The nose of a patrol robot's aluminium chassis needs a closing wall, 100 a year, exposed to rain. It stands between side walls 254 mm apart, on a floor whose top is 108 mm above the ground, and reaches a top frame at 288 mm; these end 14 and 26 mm behind the nose plane, and the side walls can be cut to suit. On the nose plane it carries a lamp at 237 mm (9 mm boss for its lead, M4 studs 60 mm either side of centre) and two charging contacts at 149 and 198 mm (seat 164 mm wide, 16 mm spigot, M3 screws at ±35 mm). A sensor pod faces 45° upward, centred 14 mm behind the nose plane at 275 mm, with an 8 mm lead hole and 2.9 mm tapping screws at ±29 mm. For the push of docking, take full motor torque without wheel slip: 470 N in all on the contacts.

One 3 mm sheet of 5052, laser-cut with all twelve holes and folded twice, does the whole job, and it welds to the chassis. The middle stays upright for lamp and contacts. A 45° facet above, 27 mm high and deep, gives the pod its seat and meets the top frame; a smaller one of 15 mm below runs back to the floor.

The docking push settles the thickness. Spread over the 164 mm wide contact seats, 470 N on a 254 mm span gives 20 N m. The upright part is 138 mm high, less 43 mm of holes on the centre line, so the stress is 20,200 × 6 / (95 × 3²) = 142 MPa, against a yield near 195. At 2 mm it would be 319 MPa. The panel is small enough to be deburred in the trough before welding.

The part in FreeCAD (millimetres):

```python
"""Front panel. z is the height above the ground; the nose plane lies at x = -82 and faces -x."""

import math
import FreeCAD as App
import Part
from FreeCAD import Vector

CLEARANCE, FRAME_TOP = 100, 294
SIDES = (-1, 1)  # left, right
PASS = {2: 2.4, 2.5: 2.9, 3: 3.4, 4: 4.5, 5: 5.5, 6: 6.6, 8: 9}  # metric thread sizes and their clearance holes
X, Y = Vector(1, 0, 0), Vector(0, 1, 0)


def rod(d, at, way, length):
    return Part.makeCylinder(d / 2, length, at, way)


def round_bends(solid, corners, radius):
    """Fillet the edges along y that pass through the corners (x, z)."""
    edges = [e for e in solid.Edges if any(e.CenterOfMass.distanceToPoint(Vector(x, 0, z)) < 0.01 for x, z in corners)]
    return solid.makeFillet(radius, edges)


PANEL, BEND_R, FLOOR, FRAME = 3, 3, 8, 6
FLOOR_TOP, FRAME_LOW = CLEARANCE + FLOOR, FRAME_TOP - FRAME
NOSE_X = -82
FRONT_Y = 130
FACET_LOW, FACET_TOP = 15, 27
FRONT_LINE = [(NOSE_X + FACET_LOW, FLOOR_TOP), (NOSE_X, FLOOR_TOP + FACET_LOW), (NOSE_X, FRAME_LOW - FACET_TOP), (NOSE_X + FACET_TOP, FRAME_LOW)]
LAMP_Z, LAMP_STUDS, CONTACT_Z = 237, 60, (198, 149)
INSULATOR_SCREWS = 35
INSULATOR_SPIGOT = 16
POD_AT, POD_WAY, POD_SCREWS = Vector(NOSE_X + 14, 0, FRAME_LOW - 13), Vector(-1, 0, 1).normalize(), 29
LEAD_PORT = 8

# The inner face of the sheet; both facets lean at 45 degrees
end = PANEL / math.sqrt(2)
bend = PANEL * math.tan(math.pi / 8)
INNER_LINE = [
    (NOSE_X + FACET_LOW + end, FLOOR_TOP + end),
    (NOSE_X + PANEL, FLOOR_TOP + FACET_LOW + bend),
    (NOSE_X + PANEL, FRAME_LOW - FACET_TOP - bend),
    (NOSE_X + FACET_TOP + end, FRAME_LOW - end),
]

points = [Vector(x, PANEL - FRONT_Y, z) for x, z in FRONT_LINE + INNER_LINE[::-1]]
profile = Part.Face(Part.makePolygon(points + points[:1]))
panel = profile.extrude(Y * (2 * (FRONT_Y - PANEL)))
panel = round_bends(panel, FRONT_LINE[1:3], BEND_R + PANEL)
panel = round_bends(panel, INNER_LINE[1:3], BEND_R)

holes = [(0, LAMP_Z, 10), *((s * LAMP_STUDS, LAMP_Z, PASS[4]) for s in SIDES), *((y, z, d) for z in CONTACT_Z for y, d in ((0, INSULATOR_SPIGOT + 0.5), (-INSULATOR_SCREWS, PASS[3]), (INSULATOR_SCREWS, PASS[3])))]
rods = [rod(d, Vector(NOSE_X - 1, y, z), X, 5) for y, z, d in holes]
rods += [rod(d, POD_AT + Y * y + POD_WAY, POD_WAY * -1, 5) for y, d in ((0, LEAD_PORT), (-POD_SCREWS, PASS[3]), (POD_SCREWS, PASS[3]))]

result = panel.cut(rods)
Part.show(result)
```
